Loads of up to 10 kg hang from the middle of a drone's battery tray. We need the point they hang from.

Datum: the tray's centre and its flat underside, with x pointing forward. The tray is 3 mm aluminium. The battery lies on top of it, so nothing may stand above the tray's surface there. Two battery straps cross the underside, and their inner edges are at x = -10 and +10. The tray is at least 110 mm wide here.

The eye must take a 25 mm webbing sling or a karabiner. The load is 98 N, and it swings. Loads up to 300 mm high stand on the ground below at take-off, and the tray's underside is 354 mm up. Webbing must not chafe. Outdoor use, 150 a year.

The straps leave 20 mm fore and aft, so the eye is a staple set across the machine: 10 mm thick, 60 mm wide and 20 mm high. That leaves 334 mm under it.

The opening is 28 x 12 mm, so 25 mm webbing passes without folding. Its lower corners are round and lift the webbing's edges by about 2 mm. Its edges are rounded by 2 mm, so they don't cut the sling there. The bar's two lower edges, fore and aft, are rounded by 2 mm too, because a sling whose legs meet below the bar, or that swings fore and aft, would chafe on sharp ones. This rounding runs on up the eye's outer sides. The bar below is 8 mm deep. With 98 N at the middle of the 28 mm gap it sees 686 N mm / 96 mm³ = 7 MPa, so a swinging load has ample margin.

Each side is a block 16 mm wide with two M3 threads, 8.5 mm deep. Countersunk M3 x 10 screws come down through the tray and lie flush under the battery. They enter by 7 mm.

I mill it from 6061, because the rounded opening and the threads come easily from a solid block, and 150 a year don't pay for a die.

The part in build123d (millimetres):

```python
"""Cargo eye. A staple under the middle of the tray, with round edges where the sling lies"""

from build123d import *

cargo_eye, cargo_opening, cargo_round = (10, 60, 20), (28, 12), 2  # for a 25 mm sling or a karabiner
cargo_screws = [(0, y) for y in (-26, -18, 18, 26)]
cargo_tap = 8.5


def drill(points, d, z, depth):
    """Flat-bottomed holes in the piece being built, from the level z downward (upward if depth is negative)."""
    return [Solid.make_cylinder(d / 2, abs(depth), Plane((x, y, min(z, z - depth)))) for x, y in points]


(thick, width, height), (gap, depth) = cargo_eye, cargo_opening
with BuildPart() as eye:
    with BuildSketch(Plane.YZ) as side:
        Rectangle(width, height, align=(Align.CENTER, Align.MAX))
        fillet(side.vertices().group_by(Axis.Y)[0], height - depth)
        RectangleRounded(gap, 2 * depth, 5.5, mode=Mode.SUBTRACT)
    extrude(amount=thick / 2, both=True)
    fillet(eye.edges().filter_by(lambda e: abs(e.center().X) > thick / 2 - 0.01 and abs(e.center().Y) < gap / 2 + 0.01), cargo_round)  # about the opening and under the bar
    add(drill(cargo_screws, 3, 0, cargo_tap), mode=Mode.SUBTRACT)

result = eye.part
```
